Two hinged covers on a mower are held open by a gas strut each. The lug fixes the strut's upper end under the cover's roof.

- Roof: 2 mm steel sheet, flat at this place.
- The strut's pivot lies 25 mm below the roof's underside.
- The strut's eye is 20 mm across and 10 mm wide. It turns on a shoulder screw, 10 mm in diameter, whose M8 thread is 8 mm long and screws into the lug from one side.
- Force: 600 N along the strut, which swings beside the lug as the cover opens and stays within 15° of the roof.
- The thin roof must not buckle or tear where the lug sits.
- Same lug for both covers, 200 a year in all.

The weak member is the 2 mm roof, so the lug is shaped for that. If the strut pushes along the roof, 600 N at 25 mm gives 15 N m. I spread this over a foot 80 mm long, where it becomes a couple of about 190 N at the ends. At 15° the couple is 180 N, but the strut also presses on the roof with 155 N, half of it at each end, so the worse end bears about 260 N.

The middle of the strut lies 9 mm beside the middle of the lug. Along the roof this twists the foot by up to 5.4 N m, or about 70 N sideways at each end, which the sheet takes in its own plane. The 155 N tips the foot sideways by 1.4 N m, which bends the sheet along its 80 mm to 26 MPa at most.

From a 13 mm radius round the pivot the outline widens straight to the foot, whose ends are only 4 mm high. Even so they are stiff beside the sheet, which must bear the 260 N by its own strength. Soft sheet steel yields at 140 MPa or more, and a point load folds it at about 2π × 140 MPa × (2 mm)² / 4 = 880 N, so the roof holds.

The lug is laser-cut from 8 mm S235, which welds readily to the roof. That thickness takes the whole 8 mm of the screw's thread, so no nut is needed behind. Round the M8 hole 9 mm of metal remains. The lug is symmetrical, so it serves either cover.

CAD program (build123d, mm):

```python
"""Strut lug. The origin is the strut's pivot; the roof's underside lies at y = 25."""

import math
from build123d import *

def sin(angle):
    return math.sin(math.radians(angle))


def cos(angle):
    return math.cos(math.radians(angle))


def polar(radius, angle, centre=(0, 0)):
    return (centre[0] + radius * cos(angle), centre[1] + radius * sin(angle))


STRUT_DROP = 25
STRUT_LUG_T = 8


def wrap(circles):
    """The edges of a line drawn anticlockwise round circles (x, y, r); a negative r is a hollow."""
    ways = []
    for (x0, y0, r0), (x1, y1, r1) in zip(circles, circles[1:] + circles[:1]):
        ways.append(math.degrees(math.atan2(y1 - y0, x1 - x0) - math.asin((r1 - r0) / math.hypot(x1 - x0, y1 - y0))) - 90)
    edges = []
    for k, (x, y, r) in enumerate(circles):
        turn = (ways[k] - ways[k - 1]) % 360 - 360 * (r < 0)
        if r and 1e-3 < abs(turn) < 359.9:
            edges.append(Edge.make_three_point_arc(*(polar(r, ways[k - 1] + turn * f, (x, y)) for f in (0, 0.5, 1))))
        following = circles[(k + 1) % len(circles)]
        edges.append(Edge.make_line(polar(r, ways[k], (x, y)), polar(following[2], ways[k], following[:2])))
    return edges


def around(circles, mode=Mode.ADD):
    add(Face(Wire(wrap(circles))), mode=mode)


def holes(d, points):
    with Locations(*points):
        Circle(d / 2, mode=Mode.SUBTRACT)


with BuildPart() as lug:
    with BuildSketch():
        around([(0, 0, 13), (40, STRUT_DROP - 4, 0), (40, STRUT_DROP, 0), (-40, STRUT_DROP, 0), (-40, STRUT_DROP - 4, 0)])
        holes(8, [(0, 0)])
    extrude(amount=STRUT_LUG_T)

result = lug.part
```
